A folding quadcopter needs 800,000 arms a year, one shape for all four corners, folding 128° to either hand. Datum: rotor axis, x outward, z from the ground.

Pivot, x −37.5: a 5.3 mm post meets a 3.6 mm boss from above at z 15.5. Thrust faces: z 13 and 17.9, on rings of radius 4.6 to 5.6 below and 3.4 to 4.3 above; inside the upper ring there is room up to z 19.8. Stop walls: 5.5 mm either side of the arm's centreline. Mouth: z 11.1 to 18.1. A sprung nose presses inward to radius 4.35, 119° round from outward, at either hand.

Bushes, 3 × 2.5 mm, start at z 11.3 and 24.5. An 8 × 16 mm motor stands at x −11.7, z 11.6 to 27.6, spindle down; it needs air, and two 0.7 mm leads run from its top to the pivot. A gear cover meets the arm at z 11.3, fixed at (−21.4, 0) and (−14, 5.4). Guard pegs enter sockets 2 mm wide from above at (−6.7, ±9.9) and (3.9, ±10.6); a guard tongue enters a slot of 11.4 × 1.3 mm in the outer end at z 14.6.

Lift 0.44 N, torque 5.5 mN m.

Nearly everything enters from below, so the arm is an ABS shell with 1 mm walls, open underneath and injection moulded. One slide forms the guard's slot; the rest draws straight.

The beam is a channel 11 mm wide and 6.5 mm high. Lift bends it by 0.44 × 37.5 = 16.5 N mm, about 1 MPa, so stiffness and knocks govern. The hub is solid, with 0.2 mm of play on the post's diameter. Mirrored notches on its two sides let the sprung nose catch it open or folded, at any corner.

The motor's bore is 7.92 mm. It grips the can's top 2.4 mm between the cap's slots, and three web edges hold it further down. Below z 19.5 the can is otherwise bare for cooling. Six slots in the cap continue down beside it: four for air, two deeper ones for the leads, which a clip near the pivot holds. The two leads side by side measure 1.4 mm, so a plain slot 1.4 mm wide at the top and 1.5 mm at its mouth would not hold them, and folding could tug at the motor. From x −32 outward the slot is therefore 0.6 mm wide at the top, so that the leads lie one above the other there and each is pinched; with its draft the mouth is 0.68 mm, still less than a lead. Nearer the pivot it is 1.4 mm wide, for the leads to turn down side by side.

The bush seats are 2.96 mm, each with a shoulder. Pilot holes for tapping screws take the cover.

CAD program (CadQuery, mm):

```python
"""Arm."""

from math import acos, atan2, cos, degrees, hypot, radians, sin, tan
import cadquery as cq

WALL, THIN = 1.2, 1.0  # the body's shell above the hub; the arm
DRAFT, RIB_DRAFT = 1.5, 0.6  # textured outer faces; ribs and bosses
TIGHT, SNUG = 0.08, 0.04  # on the diameter: how much smaller the seats of the motor and of the bushes are
PILOT_D = 1.35
PILOT_L = 5.5
BOSS_D = 3.6
REACH = 37.5
STUB_TOP = 21
BEAM_W, BEAM_LOW, BEAM_TOP, BEAM_BEVEL = 11, 11.3, 17.8, 0.7
POST_D, POST_TOP, RUN = 5.3, 15.5, 0.2  # pivot post and its running play on the diameter
HUB_LOW = 13
HUB_END = 3.9
MOUTH_PLAY = 0.3
MOTOR_LEAD_D = 0.7
CLIP_FROM = 3.5
CLIP_TO = 8
CLIP_TURN, CLIP_W = 5.5, 0.6  # from here outward the clip's slot is narrower than a lead, and pinches the two one above the other
NOTCH_R = 4.3
NOTCH_FROM = 97
NOTCH_TO = 127
NOTCH_RAMP = 4
POD_R, POD_CORNERS = 12.2, [(-16.6, 7.9), (-18.6, 4.8)]
POD_TOP, DOME_R, SPINE_TOP, RAMP_X = 22.6, 65, 23.8, -22
TUBE_D, TUBE_TOP, SPINE_R = 4.8, 27, 0.6
GUARD_NOTCHES, NOTCH_W, NOTCH_Z = [(-6.7, 9.9, 107), (3.9, 10.6, 70)], 2, 17.8  # x, y, heading; sockets of the guards
GUARD_SLOT_W, GUARD_SLOT_H, GUARD_SLOT_Z = 11.4, 1.3, 14.6
COVER_SCREWS = [(-21.4, 0), (-14, 5.4)]
MODULE = 0.3
PINION_TEETH = 11
GEAR_TEETH = 67
MOTOR_X = -MODULE * (PINION_TEETH + GEAR_TEETH) / 2
MOTOR_D = 8
MOTOR_L = 16
MOTOR_Z = 11.6
CAGE_SLOTS = 6
MOTOR_GRIP = 2.4
MOTOR_RIBS, SLEEVE_LOW, CAGE_SLOT_W, AIR_R, DUCT_R = 3, 19.5, 1.4, 4.6, 5.7  # the cage's slots run on down the can: four for air, two for the leads
BUSH_D = 3
BUSH_L = 2.5


def slope(angle):
    return tan(radians(angle))


def peg(x, y, root, tip, d, angle=RIB_DRAFT):
    """A round boss or core pin that is d across at its tip."""
    wide, long = d / 2 + abs(tip - root) * slope(angle), abs(tip - root)
    at = cq.Location(cq.Plane((x, y, root), (0.6, 0.8, 0), (0, 0, tip - root)))
    solid = cq.Solid.makeCone(wide, d / 2, long) if angle else cq.Solid.makeCylinder(d / 2, long)
    return solid.moved(at)


def hole(x, y, z0, z1, d):
    return peg(x, y, z0, z1, d, 0)


def pilot(x, y, z, way, deep=PILOT_L):
    """The hole in which a screw cuts its thread; it runs up (1) or down (-1) from z."""
    return peg(x, y, z, z + way * deep, PILOT_D - deep * slope(RIB_DRAFT))


def rib(x0, x1, y0, y1, root, tip):
    """A drafted wall with these sizes at its free edge."""
    grow = 2 * abs(tip - root) * slope(RIB_DRAFT)
    return (
        cq.Workplane("XY", origin=((x0 + x1) / 2, (y0 + y1) / 2, root))
        .rect(abs(x1 - x0) + grow, abs(y1 - y0) + grow)
        .extrude(tip - root, taper=RIB_DRAFT)
        .val()
    )


def group(shapes):
    """Several solids on one workplane, to be joined or cut together."""
    return cq.Workplane("XY").newObject(list(shapes))


def clipped(shapes, by):
    return [shape.intersect(by) for shape in shapes]


def polar(radius, angle):
    return radius * cos(radians(angle)), radius * sin(radians(angle))


def pod_outline(depth):
    x, y = POD_CORNERS[0]
    touch = degrees(atan2(y, x) - acos(POD_R / hypot(x, y)))
    sketch = cq.Workplane("XY", origin=(0, 0, BEAM_LOW)).moveTo(*polar(POD_R, -touch)).threePointArc((POD_R, 0), polar(POD_R, touch))
    for corner in [*POD_CORNERS, *[(x, -y) for x, y in POD_CORNERS[::-1]]]:
        sketch = sketch.lineTo(*corner)
    sketch = sketch.close()
    return sketch.offset2D(-depth, "intersection") if depth else sketch


def spine_outline(depth):
    """Round the motor and the shaft's tube, and straight between them; the room under it ends inside these two."""
    big, small = MOTOR_D / 2 + 1.9 - depth, TUBE_D / 2 + 1.8 - depth
    sketch = cq.Workplane("XY", origin=(0, 0, POD_TOP - 3.5))
    if depth:
        return sketch.polyline([(MOTOR_X + 1, 0.3 - big), (-0.3, 1 - small), (-0.3, small - 1), (MOTOR_X + 1, big - 0.3)]).close()
    touch = degrees(acos((big - small) / -MOTOR_X))
    x, y = polar(big, touch)
    return (
        sketch.moveTo(*polar(small, -touch))
        .threePointArc((small, 0), polar(small, touch))
        .lineTo(MOTOR_X + x, y)
        .threePointArc((MOTOR_X - big, 0), (MOTOR_X + x, -y))
        .close()
    )


def arm_form(depth):
    dome = cq.Workplane("XZ", origin=(-3, 0, POD_TOP - DOME_R)).sphere(DOME_R - depth)
    pod = pod_outline(depth).extrude(SPINE_TOP - BEAM_LOW, taper=DRAFT).intersect(dome)
    if not depth:
        pod = pod.faces("%SPHERE").edges().fillet(0.8)

    top, crest = BEAM_TOP - depth, POD_TOP - 1.5 - depth
    bend = 3 + depth
    middle = (RAMP_X + bend * sin(radians(25)), top + bend * (1 - cos(radians(25))))
    end = (RAMP_X + bend * sin(radians(50)), top + bend * (1 - cos(radians(50))))
    side = (
        cq.Workplane("XZ")
        .moveTo(RAMP_X, top)
        .threePointArc(middle, end)
        .lineTo(end[0] + (crest - end[1]) / slope(50), crest)
        .lineTo(MOTOR_X, crest)
        .lineTo(MOTOR_X, 0)
        .lineTo(-2 * REACH, 0)
        .lineTo(-2 * REACH, top)
        .close()
        .extrude(BEAM_W, both=True)
    )
    width = BEAM_W - 2 * depth
    form = (
        cq.Workplane("XY", origin=((MOTOR_X - REACH) / 2, 0, BEAM_LOW))
        .slot2D(REACH + MOTOR_X + width, width)
        .extrude(SPINE_TOP - BEAM_LOW, taper=1)
        .intersect(side)
    )
    spine = spine_outline(depth).extrude(SPINE_TOP - depth - (POD_TOP - 3.5), taper=10)
    if not depth:

        def on_rim(edge):
            c = edge.Center()
            return BEAM_TOP - 0.1 < c.z < crest - 0.1 and c.x < RAMP_X + 5 and (abs(c.y) > 1 or c.x < -REACH)

        form = form.edges().filter(on_rim).chamfer(BEAM_BEVEL)
        spine = spine.faces(">Z").edges().fillet(SPINE_R)
    return form.union(pod).union(spine)


CAGE_TOP = MOTOR_Z + MOTOR_L + THIN


def guard_sockets(wall, low):
    socket = rib(-1 - wall, 3, -NOTCH_W / 2 - wall, NOTCH_W / 2 + wall, SPINE_TOP, low)
    return [socket.moved(cq.Location((x, side * y, 0), (0, 0, 1), side * heading)) for x, y, heading in GUARD_NOTCHES for side in (1, -1)]


def round_motor(shape, angle):
    return shape.moved(cq.Location((MOTOR_X, 0, 0), (0, 0, 1), angle))


CAGE_ANGLES = [360 * (k + 0.5) / CAGE_SLOTS for k in range(CAGE_SLOTS)]


def arm_openings():
    """Open from above: the guards' sockets, the slots in the motor's cage and the detent's notches."""
    cage = [round_motor(rib(2.7, DUCT_R + 0.2, -CAGE_SLOT_W / 2, CAGE_SLOT_W / 2, CAGE_TOP + 1, SPINE_TOP), angle) for angle in CAGE_ANGLES]
    notch = (
        cq.Workplane("XY", origin=(-REACH, 0, BEAM_TOP + 0.1))
        .polyline([polar(NOTCH_R, NOTCH_FROM + NOTCH_RAMP), polar(BEAM_W / 2, NOTCH_FROM), polar(BEAM_W / 2 + 1, (NOTCH_FROM + NOTCH_TO) / 2),
                   polar(BEAM_W / 2, NOTCH_TO + 0.5), polar(NOTCH_R, NOTCH_TO - NOTCH_RAMP)])
        .close()
        .extrude(HUB_LOW - (BEAM_TOP + 0.1), taper=RIB_DRAFT)
        .val()
    )
    return [*guard_sockets(0, NOTCH_Z), *cage, notch, notch.mirror("XZ")]


def arm_grooves():
    """Open from below, so that the motor goes in with its leads and plug on: the ways beside the can, the clip's slot and the step under the hub."""
    half = CAGE_SLOT_W / 2 - 0.1
    beside = [round_motor(rib(3, DUCT_R if abs(angle - 180) < 45 else AIR_R, -half, half, SLEEVE_LOW - 1, SPINE_TOP), angle) for angle in CAGE_ANGLES]
    return [*beside, rib(CLIP_FROM - REACH, CLIP_TURN - REACH, -MOTOR_LEAD_D, MOTOR_LEAD_D, BEAM_LOW, BEAM_TOP - THIN),
            rib(CLIP_TURN - 0.5 - REACH, CLIP_TO + 1 - REACH, -CLIP_W / 2, CLIP_W / 2, BEAM_LOW, BEAM_TOP - THIN), rib(-2 * REACH, HUB_END - REACH, -BEAM_W, BEAM_W, BEAM_LOW - 1, HUB_LOW)]


def guard_slot(far=POD_R + 1):
    return (
        cq.Workplane("XY", origin=(POD_R - 3, 0, GUARD_SLOT_Z))
        .box(far - (POD_R - 3), GUARD_SLOT_W, GUARD_SLOT_H, centered=(False, True, True))
        .val()
    )


def motor_seat():
    """The cage grips the can's end, and the straight edges of three webs grip its length."""
    top = MOTOR_Z + MOTOR_L
    edges = (
        cq.Workplane("XY", origin=(MOTOR_X, 0, BEAM_LOW))
        .polarArray(MOTOR_D / 2 + 0.3, 0, 360, MOTOR_RIBS)
        .circle(0.4)
        .extrude(MOTOR_L)
    )
    return (
        cq.Workplane(obj=peg(MOTOR_X, 0, BEAM_LOW, top - MOTOR_GRIP, MOTOR_D + 0.05))
        .cut(edges)
        .union(hole(MOTOR_X, 0, BEAM_LOW, top, MOTOR_D - TIGHT))
        .val()
    )


def pivot_bore():
    return [peg(-REACH, 0, BEAM_LOW, POST_TOP + RUN, POST_D + RUN), peg(-REACH, 0, POST_TOP, STUB_TOP, BOSS_D + RUN + 0.1)]


def shaft_bore():
    """Each bush sits against a shoulder; the gear below or the propeller's hub above keeps it there."""
    return [hole(0, 0, BEAM_LOW, BEAM_LOW + BUSH_L, BUSH_D - SNUG), peg(0, 0, BEAM_LOW, TUBE_TOP - BUSH_L, 2.1)]


def lead_in(x, y, z, d, way, size=0.3):
    """The chamfer in the mouth of a bore that runs up (1) or down (-1) from z."""
    return cq.Solid.makeCone(d / 2 + size, d / 2 - 0.1, size + 0.1, cq.Vector(x, y, z), cq.Vector(0, 0, way))


def make_arm():
    spine, deck = SPINE_TOP - THIN + 0.15, BEAM_TOP - THIN / 2
    within = arm_form(THIN / 2).val()
    arm = arm_form(0).cut(arm_form(THIN))
    # The shaft's tube and the motor's sleeve, each above and below the spine
    arm = arm.union(group([peg(0, 0, spine, TUBE_TOP, TUBE_D), peg(0, 0, spine, BEAM_LOW, TUBE_D + 0.3),
                           peg(MOTOR_X, 0, spine, CAGE_TOP, MOTOR_D + 1.7), peg(MOTOR_X, 0, spine, SLEEVE_LOW, MOTOR_D + 2.2)]))
    arm = arm.faces(">Z").edges().chamfer(0.6)
    # The solid hub of the fold with the leads' clip, the cover's bosses and the walls of the guards' sockets
    arm = arm.union(group(clipped([rib(-REACH - BEAM_W, HUB_END - 0.1 - REACH, -BEAM_W, BEAM_W, deck, BEAM_LOW)], within)))
    arm = arm.union(group([peg(-REACH, 0, deck, STUB_TOP - WALL - MOUTH_PLAY, BOSS_D + 2.3),
                           rib(-REACH, CLIP_TO - REACH, -MOTOR_LEAD_D - THIN, MOTOR_LEAD_D + THIN, deck, HUB_LOW)]))
    arm = arm.union(group(clipped([*(peg(x, y, spine, BEAM_LOW, BOSS_D) for x, y in COVER_SCREWS), *guard_sockets(THIN, NOTCH_Z - THIN)], within)))
    # Webs from the tube and the pod's walls hold the bare can right down to the pinion
    web = rib(3, -MOTOR_X - 1.5, -THIN / 2, THIN / 2, spine, MOTOR_Z)
    arm = arm.union(group(clipped([round_motor(web, 360 * k / MOTOR_RIBS) for k in range(MOTOR_RIBS)], within)))
    arm = arm.cut(group([motor_seat(), *pivot_bore(), *shaft_bore(), hole(0, 0, TUBE_TOP - BUSH_L, TUBE_TOP, BUSH_D - SNUG),
                         hole(MOTOR_X, 0, CAGE_TOP - THIN, CAGE_TOP, 1), *[pilot(x, y, BEAM_LOW, 1) for x, y in COVER_SCREWS]]))
    arm = arm.cut(group([lead_in(MOTOR_X, 0, MOTOR_Z, MOTOR_D - TIGHT, 1), lead_in(-REACH, 0, HUB_LOW, POST_D + RUN, 1),
                         lead_in(0, 0, BEAM_LOW, BUSH_D, 1), lead_in(0, 0, TUBE_TOP, BUSH_D, -1)]))
    return arm.cut(group([*arm_openings(), *arm_grooves(), guard_slot()]))


result = make_arm()
```
